- The part between a hand lever and the stud that locks a tailstock quill.
- Datum: top face of the upper locking plug, 40 mm across, on the stud's upright axis. The hub turns and presses on this face.
- M12 stud from below, reaching 20 mm above the datum.
- Lever: 14 mm round bar with 44 mm of M14 x 1.5 thread, square to the stud. Its knob is about 146 mm from the axis.
- The tailstock's barrel, up to 250 mm across, lies beside it: its axis is 87 mm to the side and 112 mm below the datum. The lever swings over it. A boss round the plug ends about 5 mm below the datum.
- Hand force 150 N, so 22 N m and about 9 kN in the stud.
- Wanted: 24 a year.

The lever has to pass over the barrel, whose top is 13 mm above the datum. I put the lever's hole 41 mm up, so the bar clears the barrel by 21 mm. That makes a hub 52 mm high.

At 44 mm diameter it covers the plug's face and gives the lever's thread its full 44 mm, right across. The boss round the plug ends about 5 mm below the hub, so it turns freely.

The M12 thread is 22 mm deep from below, for 20 mm of stud. Its drill point stops almost 4 mm short of the lever's hole. Nine kilonewtons over that thread is light work for S235. The hub is turned from bar, tapped twice and painted.

The model, in FreeCAD:

```python
"""Lock hub."""

import FreeCAD as App
import Part
from FreeCAD import Vector

LOCK_STUD = (12, 200)
PITCH = {3: 0.5, 4: 0.7, 5: 0.8, 6: 1, 8: 1.25, 10: 1.5, 12: 1.75, 16: 2, 20: 2.5}
TAP_DRILL = {3: 2.5, 4: 3.3, 5: 4.2, 6: 5, 8: 6.8, 10: 8.5, 12: 10.2, 16: 14, 20: 17.5}


def tap(m, depth):
    """Blind threads; the tap drill goes three pitches deeper and ends in its point."""
    r, end = TAP_DRILL[m] / 2, depth + 3 * PITCH[m]
    thread = Part.makeCylinder(m / 2, depth)
    core = Part.makeCylinder(r, end)
    point = Part.makeCone(r, 0, 0.6 * r, Vector(0, 0, end))
    return [thread, core, point]


LOCK_ROD_AT, LOCK_ROD_D = Vector(22, 0, 41), 14
LOCK_ROD_THREAD = (44, 1.5)  # length, pitch


def make_lock_hub():
    hub = Part.makeCylinder(22, 52)
    hub = hub.makeChamfer(1.5, [e for e in hub.Edges if isinstance(e.Curve, Part.Circle)])
    for tool in tap(LOCK_STUD[0], 22):
        hub = hub.cut(tool)
    # the rod hole runs right through, with 1 mm to spare at each end
    rod_hole = Part.makeCylinder(
        LOCK_ROD_D / 2, LOCK_ROD_THREAD[0] + 2, LOCK_ROD_AT + Vector(1, 0, 0), Vector(-1, 0, 0)
    )
    return hub.cut(rod_hole)


result = make_lock_hub()
Part.show(result)
```
